When a gripper arm locks shut, its crank must come to rest on something hard, without play. Design that stop; we need 1,000 a year.

Measure from the arm's shaft axis. The crank's flat flank lies 7 mm outside the axis and ends 20 mm along the crank. It is forked: two cheeks, each 2.8 mm thick, 3.2 to 6 mm either side of the housing's joint plane. Design for a push of 2.45 kN, many times a shift, in grease.

The stop sits in an aluminium pocket centred 20 mm along the crank, 10.1 mm wide and 9 mm deep in each housing half. The pocket's back wall is 17 mm outside the axis, with a flat 8 mm wide. M4 countersunk screws come through that wall 4 mm either side of the joint and reach 5.2 mm in. The true gap differs from housing to housing by hundredths, and the stop has to make that up.

The gap from flank to back wall is 17 − 7 = 10 mm, so the stop is a block 10 mm thick. It is 10 mm wide and 17.8 mm high, which leaves 0.1 mm at each end of the pocket.

The cheeks touch it over 5 x 5.6 = 28 mm², so 2.45 kN gives 87 MPa, repeated for life. I mill it from 16MnCr5 bar and case-harden the face to 60 HRC. The back stays soft and is ground last, to the gap gauged in its own housing plus 0.04 mm.

Its back edges have 1.5 mm chamfers. That leaves a back 7 mm wide, which lies wholly on the pocket's 8 mm flat. The four edges that run from front to back are rounded by 1 mm to lead it in.

The two M4 threads are blind, 6.3 mm deep with the core hole a little deeper. About 2.6 mm of steel remains in front of them, so the crank meets an unbroken face.

The part in FreeCAD (millimetres):

```python
"""Crank stop. Its back lies at z = 0; the threads are blind, so the crank meets a whole, hard face."""

import FreeCAD as App
import Part
from FreeCAD import Vector

PITCH = {3: 0.5, 4: 0.7, 5: 0.8, 6: 1.0, 8: 1.25}  # ISO metric coarse
STOP_SCREW_Z = 4
STOP_M = 4
STOP_WIDTH, STOP_THICK, STOP_HEIGHT, STOP_CHAMFER, STOP_THREAD = 10, 10, 17.8, 1.5, 6.3


def bore(d, depth, x):
    """A hole down from z = 0 at x."""
    return Part.makeCylinder(d / 2, depth, Vector(x, 0, -depth))


def drill_depth(m, thread):
    return thread + 1.6 * PITCH[m]


def tapped(m, thread, x):
    """A blind thread and the core hole under it."""
    core = bore(round(m - PITCH[m] + 0.01, 1), drill_depth(m, thread), x)
    return bore(m, thread, x).fuse(core)


def stop_block():
    return Part.makeBox(STOP_HEIGHT, STOP_WIDTH, STOP_THICK,
                        Vector(-STOP_HEIGHT / 2, -STOP_WIDTH / 2, -STOP_THICK))


def stop_outline():
    """Its round corners lead it into the pockets of both shells."""
    block = stop_block()
    corners = [e for e in block.Edges if abs(e.CenterOfMass.z + STOP_THICK / 2) < 0.01]
    return block.makeFillet(1, corners)


stop = stop_block()
stop = stop.makeChamfer(STOP_CHAMFER, [e for e in stop.Edges if e.CenterOfMass.z > -0.01])
stop = stop.common(stop_outline())
for x in (-STOP_SCREW_Z, STOP_SCREW_Z):
    stop = stop.cut(tapped(STOP_M, STOP_THREAD, x))

result = stop.removeSplitter()
Part.show(result)
```
